An outdoor steering servo needs a lower cover that encloses its circuit board and cools the power transistors. With z 0 at the lower end of the case above, and x, y from mid-case, in mm: that end is 39.1×18.8 with 1.8 corner radii, and its 40.5×20.2 shoulder at z 1.3 presses on a 0.6 seal ring that needs a 0.5 gap; the board is 16.4 wide and runs from x -16.8 to 18.3, its corners cut for the screws by 2.9 at the -x end and 4.4 at the other, with its underside at z 0 and transistors 1.08 tall round x 9.3, over a soft 2.5 thermal pad. Four M2 screws at x ±17.75, y ±7.6 have 4 mm heads that must seat at z -3.65 on 0.5 cord rings; at the -x end a rubber lead holder centred at z -0.85 has a 6.6×3.6 neck and a 9×4.7 collar, 1.5 thick, inside x -18.6, and the case above is notched to z 0.8 for the neck and hollowed to z 1.6 for the collar. Nothing may reach below z -6, and 2,000 are needed yearly.

The cover is a heat path as well as a lid, so it is 6061 aluminium, milled from flat bar with the inside first and then anodised clear.

A pocket 0.8 mm deep takes the case above with 0.03 mm a side and puts the rim 0.5 mm under its shoulder, as the seal needs. The tray below has larger corner cuts than the board, so the board rests on four corner ledges. A 1.2 mm floor leaves 3.25 mm under the board. Transistor and pad together are 3.58 mm, so the pad is squeezed by 0.33 mm.

Corner reliefs 0.8 mm deep bring the screw heads to their height. Round seats 3.3 mm across and 0.4 mm deep squeeze the 0.5 mm rings, while the heads bear on metal outside them. The lead's notch is 6.4 mm wide and 3.3 mm deep from the rim, smaller than the rubber neck, with a wider room behind it for the collar. Where that room overlaps the two corner reliefs at this end, the floor is only 0.4 mm thick, in a patch up to 0.7 mm wide beside each screw head.

CAD program (CadQuery, mm):

```python
"""Bottom cover. Z 0 is its underside, 4.45 mm below the brief's z 0."""

import cadquery as cq

UP = (True, True, False)
LENGTH, WIDTH, CORNER = 40.5, 20.2, 1
SCREW_INSET = 2.5  # case screws from the side and end faces
SCREW_X, SCREW_Y = LENGTH / 2 - SCREW_INSET, WIDTH / 2 - SCREW_INSET
LAND_INSET = 0.7  # the land that a case seal is stretched round
REGISTER_PLAY = 0.03  # a side, on the spigots between the case pieces
ROOM_LENGTH, ROOM_WIDTH, ROOM_RADIUS = 37.2, 17, 3.2  # electronics room
CASE_SCREW_HOLE = 2.2
SCREW_RING_SEAT_D = 3.3
SCREW_RING_SEAT_H = 0.4
BOTTOM_H, RELIEF, RELIEF_H = 5.25, 5.2, 0.8
BOTTOM_FLOOR, BOTTOM_SEAT, TRAY_CORNER = 1.2, 4.45, 6  # the board lies on the tray's corners
RIM_EDGE = 0.2
NECK_W, NECK_H = 6.4, 3.3  # the notch in the end wall
COLLAR_T = 1.5
COLLAR_ROOM = (4, 11.2)
COLLAR_RADIUS = 1.1
CASE_SCREWS = [(x, y) for x in (-SCREW_X, SCREW_X) for y in (-SCREW_Y, SCREW_Y)]

case = (
    cq.Workplane("XY")
    .box(LENGTH, WIDTH, BOTTOM_H, centered=UP)
    .edges("|Z")
    .chamfer(CORNER)
    .faces("<Z")
    .edges()
    .chamfer(RIM_EDGE)
)

land_inset = LAND_INSET - REGISTER_PLAY
land = (
    cq.Workplane("XY", origin=(0, 0, BOTTOM_SEAT))
    .box(LENGTH - 2 * land_inset, WIDTH - 2 * land_inset, BOTTOM_H, centered=UP)
    .edges("|Z")
    .fillet(SCREW_INSET - land_inset)
)

# The room for the board: its corners are cut off to pass the case screws.
room = (
    cq.Workplane("XY", origin=(0, 0, BOTTOM_FLOOR))
    .box(ROOM_LENGTH, ROOM_WIDTH, BOTTOM_H, centered=UP)
    .edges("|Z")
    .chamfer(TRAY_CORNER)
    .edges("|Z")
    .fillet(ROOM_RADIUS)
)

reliefs = (
    cq.Workplane("XY")
    .rarray(LENGTH, WIDTH, 2, 2)
    .box(2 * RELIEF, 2 * RELIEF, RELIEF_H, centered=UP)
    .edges("|Z")
    .fillet(RELIEF - SCREW_INSET)
)

# The grommet's way through the end wall.
notch = cq.Workplane("XY", origin=(-LENGTH / 2, 0, BOTTOM_H - NECK_H)).box(
    LENGTH - ROOM_LENGTH + 2 * COLLAR_T, NECK_W, NECK_H, centered=UP
)

collar_room = (
    cq.Workplane("XY", origin=((COLLAR_ROOM[0] - ROOM_LENGTH) / 2, 0, BOTTOM_FLOOR))
    .box(*COLLAR_ROOM, BOTTOM_H, centered=UP)
    .edges("|Z")
    .fillet(COLLAR_RADIUS)
)

screw_holes = cq.Workplane("XY").pushPoints(CASE_SCREWS).circle(CASE_SCREW_HOLE / 2).extrude(BOTTOM_H)
ring_seats = (
    cq.Workplane("XY")
    .pushPoints(CASE_SCREWS)
    .circle(SCREW_RING_SEAT_D / 2)
    .extrude(RELIEF_H + SCREW_RING_SEAT_H)
)

result = (
    case.cut(reliefs)
    .cut(land)
    .cut(room)
    .cut(notch)
    .cut(collar_room)
    .cut(screw_holes)
    .cut(ring_seats)
)
```
